Liquid must not get in round the screen of a bench pump. Design the clear layer that closes the opening; it lies between the steel panel and a printed key overlay.

Measured up the panel from its lower fold, and across from its centre line, in mm:
- Panel opening: 74.4 × 57.4, centred at (−10.5, 44). The display's glass stands in it, 0.4 below the steel's outer face.
- Overlay on top: 132 × 72, corners R5, centred at (0, 44), with a 70 × 52 window over the screen.
- Keys: three at x −55 and three at x 34, heights 25, 40 and 55. The overlay's pads are 9.3 square and must flex 0.35 inward, onto plungers 3.5 across.
- Encoder at (53.5, 40): a nut 10 across flats on an 11 mm washer, clamped on the steel.

The surface is wiped with 70% ethanol. 2,000 a year.

The screen has to stay readable behind this layer, so it is clear hard-coated polyester, 0.2 mm thick, with adhesive all round the screen but none over it. PET withstands the ethanol. A steel-rule die cuts it in one stroke, and a die is cheap enough for 2,000 a year.

The outline matches the overlay, 132 x 72 mm with 5 mm corners, so there is no second step at the edge to catch dirt. Across the screen the film is whole.

Under the keys it must not stiffen the overlay. I cut one field of 13 x 46 mm for each column of three, with 3 mm corners, rather than six small holes; the overlay then flexes over the whole field. Beside the screen opening this leaves a strip only 0.8 mm wide on the steel. That is acceptable because the overlay covers the fields, so no liquid reaches that edge. A 13 mm hole clears the encoder's nut and washer.

The model, in CadQuery:

```python
"""Window film."""

import cadquery as cq

OVERLAY = (132, 72)
OVERLAY_R = 5
WINDOW_T = 0.2
PANEL_MID = 44
SCREEN_AT = (-10.5, PANEL_MID)
KEY_FIELD = (13, 46, 3)
KEY_MID, KEY_PITCH, KEY_OUT = 40, 15, 44.5
KEYS = [(SCREEN_AT[0] + s * KEY_OUT, KEY_MID + k * KEY_PITCH) for s in (-1, 1) for k in (1, 0, -1)]
KNOB_AT = (53.5, KEY_MID)
NUT_ROOM = 13


def window_blank():
    """The overlay's clear bottom layer, which seals the panel across the screen."""
    blank = (
        cq.Workplane("XY")
        .center(0, PANEL_MID)
        .rect(*OVERLAY)
        .extrude(WINDOW_T)
        .edges("|Z")
        .fillet(OVERLAY_R)
    )
    width, height, radius = KEY_FIELD
    for key in (KEYS[1], KEYS[4]):
        field = (
            cq.Workplane("XY")
            .center(*key)
            .rect(width, height)
            .extrude(WINDOW_T)
            .edges("|Z")
            .fillet(radius)
        )
        blank = blank.cut(field)
    knob = cq.Workplane("XY").center(*KNOB_AT).circle(NUT_ROOM / 2).extrude(WINDOW_T)
    return blank.cut(knob)


result = window_blank()
```
